- Job: carries the drive of a welding robot's forearm roll from a belt pulley forward to a hollow reducer.
- Datum: the reducer's rear input face. It has a 36 mm bore, is 54 mm across and has six M4 threads on a 45 mm circle. Distances count rearward.
- Pulley: bore 35 mm, keyway for a 4 × 10 mm key, from 227.5 to 239.5 mm. Its 3 mm collar touches the rear bearing.
- Rear bearing: 35 × 47 × 7 mm, from 242.5 to 249.5 mm, outer ring in a fixed plate.
- A second bearing, 15 × 28 × 7 mm, lies in the same plane inside the shaft and carries a separate 15 mm tube that runs right through.
- Load: 3.6 N m at peak, up to 4,150 rpm.
- 300 a year.

The torque is small: at 3.6 N m a 37 mm tube with a 25.4 mm bore sees about 0.5 MPa. Bearings and screws therefore set the sizes, and 6061-T6 is strong enough and light to spin up.

The shaft is turned from thick-walled tube, so no 250 mm hole has to be drilled. The 25.4 mm bore leaves 5.2 mm round the inner tube.

- Front: a 54 mm flange, 6 mm thick, with six 4.5 mm holes. A 4 mm long spigot centres it in the reducer's bore.
- Body: 37 mm. This clears the M4 heads on the 45 mm circle and leaves a 1 mm shoulder for the pulley.
- Rear: a 35 mm seat takes pulley and outer bearing. A 28 mm counterbore, 7 mm deep, takes the inner bearing and leaves 3.5 mm of wall.
- The key seat is 2.5 mm deep and stops 3 mm short of that counterbore, so 2.3 mm of wall stays under it.

The part in OpenSCAD (millimetres):

```openscad
// Roll shaft. z points forward; the datum, the reducer's rear input face, lies at z = 173.5.

$fn = 96;

eps = 0.5;

PRESS = 0.02;
JOURNAL = 0.006;  // a shaft's oversize in a bearing, k5
CLEAR_M4 = 4.5;

KEY_LENGTH = 10;
KEY_OUT = 1.5;

BEARING_6902 = [15, 28, 7];  // bore, outside diameter, width
ROLL_SEAT = 213;
ROLL_OUTZ = 29;
ROLL_L = 69.5;
ROLL_BORE = 36;
ROLL_IND = 54;
ROLL_IPCD = 45;
ROLL_INPUT_END = ROLL_OUTZ + 1 - ROLL_L;
ROLL_HEAD = ROLL_SEAT + ROLL_INPUT_END;
ROLL_WEB = 6;
ROLL_PULLEYS = -66;
ROLL_TAIL = -76;
ROLL_SHAFT_D = 35;
ROLL_SHAFT_BORE = 25.4;
ROLL_KEY = 4;
PULLEY_WIDTH = 12;

ROLL_SHAFT_PROFILE = [
    [ROLL_SHAFT_BORE / 2, ROLL_TAIL + BEARING_6902[2]],
    [(BEARING_6902[1] - PRESS) / 2, ROLL_TAIL + BEARING_6902[2]],
    [(BEARING_6902[1] - PRESS) / 2, ROLL_TAIL, 0.5],
    [(ROLL_SHAFT_D + JOURNAL) / 2, ROLL_TAIL, 0.5],
    [(ROLL_SHAFT_D + JOURNAL) / 2, ROLL_PULLEYS + PULLEY_WIDTH],
    [18.5, ROLL_PULLEYS + PULLEY_WIDTH],
    [18.5, ROLL_HEAD - ROLL_WEB],
    [ROLL_IND / 2, ROLL_HEAD - ROLL_WEB, 0.5],
    [ROLL_IND / 2, ROLL_HEAD, 0.5],
    [(ROLL_BORE - PRESS) / 2, ROLL_HEAD],
    [(ROLL_BORE - PRESS) / 2, ROLL_HEAD + 4, 0.5],
    [ROLL_SHAFT_BORE / 2, ROLL_HEAD + 4, 2]
];

// The point at a distance from a corner toward another.
function toward(corner, other, distance) =
    let (a = [corner[0], corner[1]], b = [other[0], other[1]])
    a + (b - a) * distance / norm(b - a);

function chamfered(profile) =
    let (n = len(profile))
    [for (k = [0 : n - 1])
        let (p = profile[k])
        each len(p) == 2 ? [p] : [
            toward(p, profile[(k + n - 1) % n], p[2]),
            toward(p, profile[(k + 1) % n], p[2])
        ]
    ];

// A body of revolution from its half section [r, z]; a third number chamfers that corner.
module turned(profile) {
    rotate_extrude()
        polygon(chamfered(profile));
}

module screw_holes() {
    for (k = [0 : 5])
        rotate([0, 0, 60 * k])
            translate([ROLL_IPCD / 2, 0, ROLL_HEAD - ROLL_WEB - eps])
                cylinder(d = CLEAR_M4, h = ROLL_WEB + 2 * eps);
}

// For a parallel key whose middle lies at z, toward +y.
module key_seat(key, shaft, z) {
    depth = key - KEY_OUT;
    translate([0, shaft / 2 - depth, z])
        rotate([-90, 0, 0])
            linear_extrude(depth + eps)
                hull()
                    for (side = [-1, 1])
                        translate([0, side * (KEY_LENGTH - key) / 2])
                            circle(d = key);
}

difference() {
    turned(ROLL_SHAFT_PROFILE);
    screw_holes();
    key_seat(ROLL_KEY, ROLL_SHAFT_D, ROLL_PULLEYS + KEY_LENGTH / 2);
}
```
